Design the knob by which a child or parent turns a battery toy on and off from below.

Datum: the inner face of the toy's floor, at the centre of the slot. The floor is 1.0 mm thick there, and the slot is 4.7 mm wide and 7.7 long. Above it is a pocket of 5.1 x 11.6 mm, closed by the body of a slide switch 2.1 mm up. The switch's lever, 2 mm square, comes down through the pocket to 1.2 mm below the datum. It moves 2.5 mm along the slot, 1.25 to each side of the centre.

The knob must follow the lever without rattling and must not fall out. It must be easy to find with a fingertip, yet stay at least 5 mm off the ground, which is 9.4 mm below the datum. Indoor use. 200,000 a year.

The slider is a plate inside the floor with a knob through the slot, moulded in one piece of red ABS so that it shows against the underside.

The plate is 4.7 x 8.3 mm and 1.9 thick, which leaves 0.2 mm under the switch. At either end of travel one end of it overlaps the floor by about 1.5 mm. Sideways it is no wider than the slot, so the grip on the lever has to help hold it. That grip comes from a 1.94 mm square hole on the 2 mm lever. The hole goes 1.5 mm down into the knob, just past the lever's tip.

The knob is 4.4 mm square, so it has 0.15 mm play at each side and 3.3 mm of room for a 2.5 mm stroke. It reaches 3.6 mm below the plate. That gives a fingertip about 2.6 mm to push and leaves nearly 6 mm to the ground.

CAD program (build123d, mm):

```python
"""Switch slider. z = 0 lies on the chassis floor."""

import math
from build123d import *

WALL = 1.4
DRAFT = 0.8
FLOOR_Z = 8
SWITCH_Z = 11.5
SWITCH_TRAVEL = 2.5
SWITCH_SIZE = (6, 12.5, 5.5)


def rim(points, radii):
    """A closed wire through the points, its corners rounded as far as the sides allow."""
    n = len(points)
    ways = [((points[i - 1] - p).normalized(), (points[(i + 1) % n] - p).normalized()) for i, p in enumerate(points)]
    halves = [math.acos(max(-1, min(1, u.dot(v)))) / 2 for u, v in ways]
    wanted = [r / math.tan(h) for r, h in zip(radii, halves)]
    room = [min(1, 0.95 * (points[(i + 1) % n] - p).length / (wanted[i] + wanted[(i + 1) % n] or 1e-9)) for i, p in enumerate(points)]
    cuts = [t * min(room[i - 1], room[i]) for i, t in enumerate(wanted)]
    edges = []
    for i, (p, (u, v), h, t) in enumerate(zip(points, ways, halves, cuts)):
        if t:
            edges.append(Edge.make_three_point_arc(p + u * t, p + (u + v).normalized() * t * (1 - math.sin(h)) / math.cos(h), p + v * t))
        k = (i + 1) % n
        edges.append(Edge.make_line(p + v * t, points[k] + ways[k][0] * cuts[k]))
    return Wire(edges)


def radii(outline):
    return [p[2] if len(p) > 2 else 0 for p in outline]


def flat(outline, z=0.0, tilt=0.0, about=0.0):
    """An outline of (x, y, corner radius) at height z; it rises by tilt for each mm beyond x = about."""
    return rim([Vector(p[0], p[1], z + tilt * (p[0] - about)) for p in outline], radii(outline))


def inset(outline, by):
    """The outline with each side moved inward."""
    spots = [complex(*p[:2]) for p in outline]
    turn = math.copysign(1, sum((a.conjugate() * b).imag for a, b in zip(spots, spots[1:] + spots[:1])))
    moved = []
    for i, (p, r) in enumerate(zip(spots, radii(outline))):
        u, v = p - spots[i - 1], spots[(i + 1) % len(spots)] - p
        u, v = u / abs(u), v / abs(v)
        bend = u.conjugate() * v
        q = p + 1j * turn * by * (u + v) / (1 + bend.real)
        moved.append((q.real, q.imag, r and max(r - by * math.copysign(1, bend.imag * turn), 0.2)))
    return moved


def oblong(x0, x1, y0, y1, r=0.0):
    return [(x0, y0, r), (x1, y0, r), (x1, y1, r), (x0, y1, r)]


def around(at, length, width, r=0.0):
    return oblong(at[0] - length / 2, at[0] + length / 2, at[1] - width / 2, at[1] + width / 2, r)


def lean(height, draft=DRAFT):
    return abs(height) * math.tan(math.radians(draft))


def prism(outline, z0, z1, draft=DRAFT, tilt=0.0, about=0.0):
    """The outline at z0, narrowing by the draft toward z1."""
    if not draft:
        return Solid.extrude(Face(flat(outline, z0, tilt, about)), (0, 0, z1 - z0))
    return Solid.make_loft([flat(outline, z0, tilt, about), flat(inset(outline, lean(z1 - z0, draft)), z1, tilt, about)], True)


def block(x0, x1, y0, y1, z0, z1):
    return Solid.make_box(abs(x1 - x0), abs(y1 - y0), abs(z1 - z0), Plane((min(x0, x1), min(y0, y1), min(z0, z1))))


with BuildPart() as slider:
    with BuildSketch():
        Rectangle(4.7, SWITCH_SIZE[1] - SWITCH_TRAVEL - 1.7)
    extrude(amount=SWITCH_Z - FLOOR_Z - WALL - 0.2)
    add(prism(around((0, 0), 4.4, 4.4, 0.4), 0, -3.6))
    add(block(-0.97, 0.97, -0.97, 0.97, -1.5, 3), mode=Mode.SUBTRACT)  # takes the switch's lever

result = slider.part
```
